This plate closes the underside of a small walking toy's torso and carries its battery holder, about 60 g with cells, on two strips of foam tape 23 by 8 mm. From the centre of the opening, the side plates' inner faces are 9.4 mm to left and right, each with a closed mortise 8 mm long and 2.2 mm high, and the front and back plates are 12 mm ahead and behind; a gearbox lug, 5 mm fore and aft by 2.5 mm across, comes down through the centre. Taking a battery out pulls down with up to 10 N, and 20,000 are needed a year.

The load hangs from this plate, so it should rest on wood at both sides and not depend on glue in tension. I laser-cut it from 2 mm plywood with a tenon on each side that reaches through the side plate's full 2 mm. At 8.1 mm wide, the tenons grip their 8 mm mortises until the glue has set, and 0.4 mm chamfers start them.

Between the side plates it is 18.8 mm wide and fits shoulder to face. Fore and aft it is 23.4 mm, 0.3 mm short at each end, so that it never holds the front and back plates off their seats. That length also backs the 23 mm tape from end to end, but for a sliver at the lug's slot.

The slot for the lug is 5.6 by 3.1 mm, 0.3 mm clear all round, because the gearbox is located elsewhere and this plate mustn't fight it. If one tenon carries all 10 N, it shears over 8 × 2 = 16 mm², at 0.6 MPa.

CAD program (build123d, mm):

```python
"""Floor plate."""

from build123d import *

PLY = 2
GRIP = 0.1  # between the cut edges of tenon and mortise: holds the joint while its glue sets
END_PLAY = 0.3  # at each end of what lies between the face plates
LEAD_IN = 0.4  # chamfer on the tenons' ends
BOX_T = 18.8
NOSE_W = 5
NOSE_T = 2.5
SEAT_PLAY = 0.3  # round the gearbox's bosses, peg and lug, and under its end
TORSO_IN = BOX_T / 2  # the side plates lie on the gearbox
SIDE_W = 24
FLOOR_TENON_W = 8


def tenon(width):
    """A tenon along +x from its shoulder, one sheet long, for a mortise of that width."""
    with BuildSketch() as sketch:
        Rectangle(PLY, width + GRIP, align=(Align.MIN, Align.CENTER))
        chamfer(sketch.vertices().group_by(Axis.X)[-1], LEAD_IN)
    return sketch.sketch


# Closes the torso under the gearbox, lets its lug through and takes the holder's tape
with BuildPart() as plate:
    with BuildSketch():
        Rectangle(SIDE_W - 2 * END_PLAY, 2 * TORSO_IN)
        with PolarLocations(TORSO_IN, 2, start_angle=90):
            add(tenon(FLOOR_TENON_W))
        Rectangle(NOSE_W + 2 * SEAT_PLAY, NOSE_T + 2 * SEAT_PLAY, mode=Mode.SUBTRACT)
    extrude(amount=PLY)

result = plate.part
```
